The robot's all-round camera looks up into a mirror, and the picture is only true if both share one axis. This part holds them together; keep them within 0.1 mm.

From the camera's axis:
- Below, four posts with M5 threads on a 76 mm square.
- Below, the camera: a round nose of 27.96 mm, 5.5 mm long, and M3 threads on a 28 mm square.
- Above, the mirror's housing: a foot 96 mm across with M4 threads on an 86 mm circle at 0°, 90°, 180° and 270°. Two 4 mm pins stand out 5 mm on that circle, at 45° and 225°.

Stay within 110 mm square. The head above weighs up to 1.5 kg; a shove of 13 m/s² pushes it sideways with 20 N. Six a year, used indoors.

Alignment matters more than strength here, since 20 N is little for any metal plate. The blank is laser-cut from 5 mm aluminium, 96 mm square with 10 mm corners round the post screws.

A laser-cut hole is too rough to centre a lens. So the 28 mm bore for the camera's nose and the two 4.03 mm reamed pin holes are finished in one set-up on the mill. The plays left are 0.04 mm on the nose and 0.03 mm on the pins, within the 0.1 mm allowed.

The 5 mm thickness gives the pins their full length and lets the nose pass through. The bore has a 0.5 mm lead-in below, where the camera enters.

All screw holes have clearance, so the screws only clamp and never pull the parts off their axis. They are drilled in a jig.

The model, in build123d:

```python
"""Platform."""

import math
from build123d import *

CLEAR = {2: 2.4, 3: 3.4, 4: 4.5, 5: 5.5, 6: 6.6, 8: 9}
EDGE = 0.5  # lead-in and edge break of machined pieces
PLATE_T = 5
DOWEL_SLIP = 4.03
STAND_PITCH = 76
PLATFORM = 96
PLATFORM_R = 10
HOUSING_CIRCLE = 86
WINDOW_ANGLE = 135
OMNI_NOSE_D = 28
OMNI_PITCH = 28
SIDES = (-1, 1)  # both ways from the middle, in x and in y


def sin(angle):
    return math.sin(math.radians(angle))


def cos(angle):
    return math.cos(math.radians(angle))


def grid(centre, along, across):
    return [(centre[0] + i * along / 2, centre[1] + j * across / 2) for i in SIDES for j in SIDES]


def ring(diameter, count, start=0):
    return [(diameter / 2 * cos(start + 360 * k / count), diameter / 2 * sin(start + 360 * k / count)) for k in range(count)]


def holes(diameter, points):
    """Round openings in the sketch at hand."""
    with Locations(*points):
        Circle(diameter / 2, mode=Mode.SUBTRACT)


def rims(part, *circles):
    """The circular edges of a round piece at these (diameter, z)."""
    return [e for e in part.edges().filter_by(GeomType.CIRCLE) if any(abs(2 * e.radius - d) < 0.01 and abs(e.arc_center.Z - z) < 0.01 for d, z in circles)]


HOUSING_DOWELS = ring(HOUSING_CIRCLE, 2, WINDOW_ANGLE - 90)

with BuildPart() as platform:
    with BuildSketch():
        RectangleRounded(PLATFORM, PLATFORM, PLATFORM_R)
        holes(CLEAR[5], grid((0, 0), STAND_PITCH, STAND_PITCH))
        holes(CLEAR[4], ring(HOUSING_CIRCLE, 4))
        holes(CLEAR[3], grid((0, 0), OMNI_PITCH, OMNI_PITCH))
        holes(OMNI_NOSE_D, [(0, 0)])  # H7, centres the camera
        holes(DOWEL_SLIP, HOUSING_DOWELS)  # reamed, centre the mirror's housing
    extrude(amount=PLATE_T)
    chamfer(rims(platform, (OMNI_NOSE_D, 0)), EDGE)

result = platform.part
```
